The mains cord of a charger must be held where it enters, so that a tug never reaches the terminals. The cord is round, 6.5 mm thick, and runs along the middle of a 1.5 mm sheet-metal channel, 56 mm wide inside. Two 3.4 mm holes go through the channel's back, 17 mm to each side of the cord, and can be reached from behind. Over this spot comes a sheet cover, 52.6 mm wide inside, whose inner face is 21 mm above the channel's floor. The piece should also fill that opening, so that fingers can't get to the live parts past it. It works indoors at 230 V, and one is needed a year.

Holding the cord and closing the opening can be one block. It is 48 mm wide and 20 high, so the cover drops over it with 1 mm free above and 2.3 at each side, too little for a finger.

A groove runs through the underside. It is 6.5 mm wide but only 5.7 high, so the cord is squeezed by 0.8 mm against the metal floor along the block's 18 mm length. That grip should be proved with a pull test before the charger is used.

Two tapping screws come from behind into 2.3 mm holes, 9 mm deep. Nothing metal then reaches the live side, and the clamp can be tightened with the cover on.

PA12 insulates and is tough enough to hold the screws' threads. Printed from powder, the single block needs no tool and no later machining.

The part in CadQuery (millimetres):

```python
"""Cord clamp, drawn in its place on the channel, which is called the tray here.

The outer face of the tray's back is on z = 0 and its floor at z = 1.5. The cord runs along y over x = 0, and the clamp's middle is at y = -675.
"""

import cadquery as cq

PILOT = {2.2: 1.7, 2.9: 2.3}
TRAY_T = 1.5

PLUG_CORD = 6.5
COVER_H = 24
CORD_CLAMP_AT = 675  # under the inlet cover
CLAMP_SCREWS = [(-17, 0), (17, 0)]
SQUEEZE = 0.8


def clamp(at, height, cables, d):
    """A block whose grooves squeeze cables against the tray."""
    body = (
        cq.Workplane("XY", origin=(0, -at, TRAY_T))
        .box(48, 18, height, centered=(True, True, False))
        .edges("|Z")
        .fillet(2)
    )
    top = TRAY_T + d / 2 - SQUEEZE
    grooves = (
        cq.Workplane("XZ", origin=(0, -at, 0))
        .pushPoints([(x, top / 2) for x in cables])
        .slot2D(top + d, d, 90)
        .extrude(20, both=True)
    )
    return body.cut(grooves)


def pilots(at, screws, size, grip, length):
    return (
        cq.Workplane("XY", origin=(0, -at, grip))
        .pushPoints(screws)
        .circle(PILOT[size] / 2)
        .extrude(length + 1 - grip)
    )


saddle = clamp(CORD_CLAMP_AT, COVER_H - 2 * TRAY_T - 1, [0], PLUG_CORD)
saddle = saddle.cut(pilots(CORD_CLAMP_AT, CLAMP_SCREWS, 2.9, TRAY_T, 9.5))

result = saddle
```
